Wet exhaust air leaves a window cleaning robot through two shafts that pass up through its cover, and this seal stops it from turning back into the electronics at each shaft's inner wall. Measured from the fan axis, that wall ends in an arc-shaped land from radius 43.2 to 44.8 mm, 1.4 mm below the cover's flat underside; the underside offers a seat from radius 43.2 to 45.3 mm, and the land reaches 28.6 mm to each side of the shaft's centreline. The cover comes down straight and is sometimes lifted for service, the pressure is a few kPa at most, and 100,000 seals are needed a year.

The seal has to fill a 1.4 mm gap under light pressure without pushing the cover up, so soft closed-cell foam suits it. It is die-cut from self-adhesive sheet and stuck under the cover, where it stays when the cover is lifted.

The sheet is 2 mm thick. Closing the gap squeezes it by 0.6 mm, or 30 %, which leaves some spring for uneven mouldings. The strip is 3 mm wide, from radius 42.5 to 45.5 mm. The 1.6 mm land therefore still meets foam if the strip is stuck on half a millimetre off.

It follows the land as a plain arc, 43° to each side of the centreline. That carries its ends 30 mm out, 1.4 mm past the land, so the corners are covered too.

CAD program (CadQuery, mm):

```python
"""Vent gasket."""

import math
import cadquery as cq

BOSS_R = 45
ARC_HALF = 29
GASKET_T = 2
VENT_R, VENT_GASKET_W = BOSS_R - 1, 3               # middle of the land on the shaft's inner wall; width of the strip

VENT_GASKET_ANGLE = math.asin((ARC_HALF + 1) / VENT_R)       # to each side of +y, in radians

inner, outer = VENT_R - VENT_GASKET_W / 2, VENT_R + VENT_GASKET_W / 2
sin, cos = math.sin(VENT_GASKET_ANGLE), math.cos(VENT_GASKET_ANGLE)

result = (
    cq.Workplane("XY")
    .moveTo(inner * sin, inner * cos)
    .lineTo(outer * sin, outer * cos)
    .threePointArc((0, outer), (-outer * sin, outer * cos))
    .lineTo(-inner * sin, inner * cos)
    .threePointArc((0, inner), (inner * sin, inner * cos))
    .close()
    .extrude(GASKET_T)
)
```
